- Guides one of the two push rods of a floor robot's front bumper and holds the sensor that notices a touch. 600 a year, for left and right.
- Datum: rear face of the bumper's carrier at rest; heights from the floor, widths from the machine's centre.
- Rod: 10 mm diameter, 115 mm out, 134 mm up. Its shoulder runs 90 mm back from the datum and ends in a head that stops the forward travel.
- A 15 mm spring round the rod fills the first 28 mm and pushes with about 45 N at most.
- Travel is 10 mm rearward, with 2.3° of yaw each way for corner blows.
- Blows land as low as 75 mm above the floor and must not jam the rod.
- Sensor: M12 x 1, 78 mm out at rod height, facing the carrier.
- It mounts on a steel chassis plate whose outer face is 50 mm out.
- Splashed with detergent.

Spring and rod head need two bearing faces, 28 and 90 mm behind the carrier. One folded channel in 3 mm S235 gives both, 62 mm apart over its outer faces. A blow at the lowest edge acts 59 mm under the rod. The walls are further apart than that, so the rod jams only if friction exceeds about 0.5.

Each wall has a level slot, 14 mm wide and 10.3 mm high. The rod can tilt sideways for yaw but has only 0.3 mm of play in height.

The channel is 83 mm long, from the chassis plate to 18 mm past the rod's axis, and its end is welded to the plate. The sensor's hole goes through both walls and is tapped M12 x 1 in each: it is drawn at 12 mm and cut at 11 mm. The sensor screws into the front wall and its one nut locks it. Turned half round, the same piece therefore serves the other side. The open underside lets the sensor and its nut in. Laser cutting, tapping and two bends make it. Bare S235 would rust under the detergent, so it is painted with the chassis after welding, its threads plugged.

The model, in FreeCAD:

```python
"""Bumper guide. The rod lies in level slots: a blow on a corner or from the side turns the bumper, and trips a sensor. The walls stand further apart
than the bumper's lower edge lies under the rod, so that a low blow does not jam it. The same piece suits both sides.

Drawn for the right side. x runs to the rear from midway between the walls, 59 behind the carrier; y counts from the machine's centre; z = 0 is the
rod's axis, 134 above the floor. GUIDE_X alone counts from a zero that lies 650 behind the carrier."""

import FreeCAD as App
import Part
from FreeCAD import Vector

SHEET_T = 3
CHEEK_Y = 45
CHEEK_T = 5
GUIDE_X = (-622, -560)
GUIDE_Y = 115
BUMP_SENSOR_Y = 78
GUIDE_SLOT = 14
PIN_HOLE = 10.3

GUIDE_WIDE = GUIDE_X[1] - GUIDE_X[0]

root = CHEEK_Y + CHEEK_T
length = GUIDE_Y + 18 - root
bottom, top = -16, 22


def rounded_block(wide, top, r):
    """A block along y, centred on x = 0, with its two long upper edges rounded."""
    block = Part.makeBox(wide, length, top - bottom, Vector(-wide / 2, root, bottom))
    edges = [e for e in block.Edges if e.BoundBox.ZMin > top - 0.01 and e.BoundBox.YLength > length - 0.01]
    return block.makeFillet(r, edges)


# The bent sheet, with inside radius SHEET_T
outside = rounded_block(GUIDE_WIDE, top, 2 * SHEET_T)
inside = rounded_block(GUIDE_WIDE - 2 * SHEET_T, top - SHEET_T, SHEET_T)
guide = outside.cut(inside)

# Level slots for the rod
x = -GUIDE_WIDE
r = PIN_HOLE / 2
y1 = GUIDE_Y - GUIDE_SLOT / 2 + r
y2 = GUIDE_Y + GUIDE_SLOT / 2 - r
slot = Part.Wire([
    Part.LineSegment(Vector(x, y1, -r), Vector(x, y2, -r)).toShape(),
    Part.Arc(Vector(x, y2, -r), Vector(x, y2 + r, 0), Vector(x, y2, r)).toShape(),
    Part.LineSegment(Vector(x, y2, r), Vector(x, y1, r)).toShape(),
    Part.Arc(Vector(x, y1, r), Vector(x, y1 - r, 0), Vector(x, y1, -r)).toShape(),
])
guide = guide.cut(Part.Face(slot).extrude(Vector(2 * GUIDE_WIDE, 0, 0)))

# Sensor holes
guide = guide.cut(Part.makeCylinder(12 / 2, 80, Vector(-40, BUMP_SENSOR_Y, 0), Vector(1, 0, 0)))

result = guide.removeSplitter()
Part.show(result)
```
